If the swing of a palletizing robot runs away, a lug on its turret hits a steel dog that tips in a pocket of the cast iron base. This part is the dog's pivot.

Depths count from a machined face on the outside of the base:
- bore in the base: 40 mm, blind, 110 deep, square to the face
- pocket across that bore: from 37.4 to 80.6 at the bore's height
- dog: 40 thick, from 39 to 79, with a 40 mm bore
- four M6 threads, 15 deep, on a 56 mm circle round the bore, at 45° to the vertical
- faced spot round the bore: 76 across

In a crash the dog bends at 17 kN m over a knee 112 mm from the pivot, which loads the pivot with 17/0.112 = 152 kN across its axis. It must survive that, and come out from outside so that a bent dog can be freed. In normal work the dog tips 40° at each change of side. Indoors, dusty. 300 a year.

The pivot should outlast the dog, so I size it for 152 kN and make it from quenched and tempered 42CrMo4. It is turned in one piece with its flange, then drilled and tapped.

The shank is 39.9 mm, 0.1 under the bores, so it slides through base and dog by hand. It is 108 long: it ends 2 short of the bore's bottom and still has 27.4 mm in the inner wall. That puts it in double shear: 152,000 / (2 x 1,250 mm²) = 61 MPa. If the walls carry it at their middles, 75.6 mm apart, the shank bends at about 340 MPa, which this steel bears without setting.

A flange 70 across and 6 thick stops it at the right depth. Four 6.6 mm holes on the 56 circle take M6 screws, which only keep the pin in. The 1.5 mm chamfer on the nose finds the dog's bore.

A bent dog can pinch the shank, and with the screws out a plain flange would leave nothing to pull it by. So the middle of the flange's outer face has an M12 thread, 20 deep, for a slide hammer. The thread reaches only 14 mm below the base's face and its drill 19.3, well short of the pocket at 37.4, so the shank keeps its full section where the dog loads it.

CAD program (CadQuery, mm):

```python
"""Dog pin. z = 0 is the base's machined face, under the flange, and z points out of the base: the brief's depths are negative here."""

import cadquery as cq

WIDE_PLAY = 0.1
M6_CLEAR = 6.6
M12_PITCH = 1.75
M12_CORE = 10.3
PLATE = 6
DOG_PIN_D, DOG_PIN_L, DOG_FLANGE, DOG_PCD = 40, 108, 70, 56
EDGE = 1.5
TAP_DEPTH = 20

shank = (
    cq.Workplane("XY")
    .circle((DOG_PIN_D - WIDE_PLAY) / 2)
    .extrude(-DOG_PIN_L)
    .faces("<Z")
    .chamfer(EDGE)
)
flange = (
    cq.Workplane("XY")
    .circle(DOG_FLANGE / 2)
    .extrude(PLATE)
    .edges("%CIRCLE")
    .chamfer(EDGE)
)

result = (
    shank.union(flange)
    .faces(">Z")
    .workplane(origin=(0, 0, PLATE))
    .polarArray(DOG_PCD / 2, 45, 360, 4)
    .hole(M6_CLEAR)
)

# for a slide hammer, when a bent dog pinches the shank
result = (
    result.faces(">Z")
    .workplane(origin=(0, 0, PLATE))
    .hole(12, TAP_DEPTH)
    .faces(">Z")
    .workplane(origin=(0, 0, PLATE))
    .hole(M12_CORE, TAP_DEPTH + 3 * M12_PITCH)
)
```
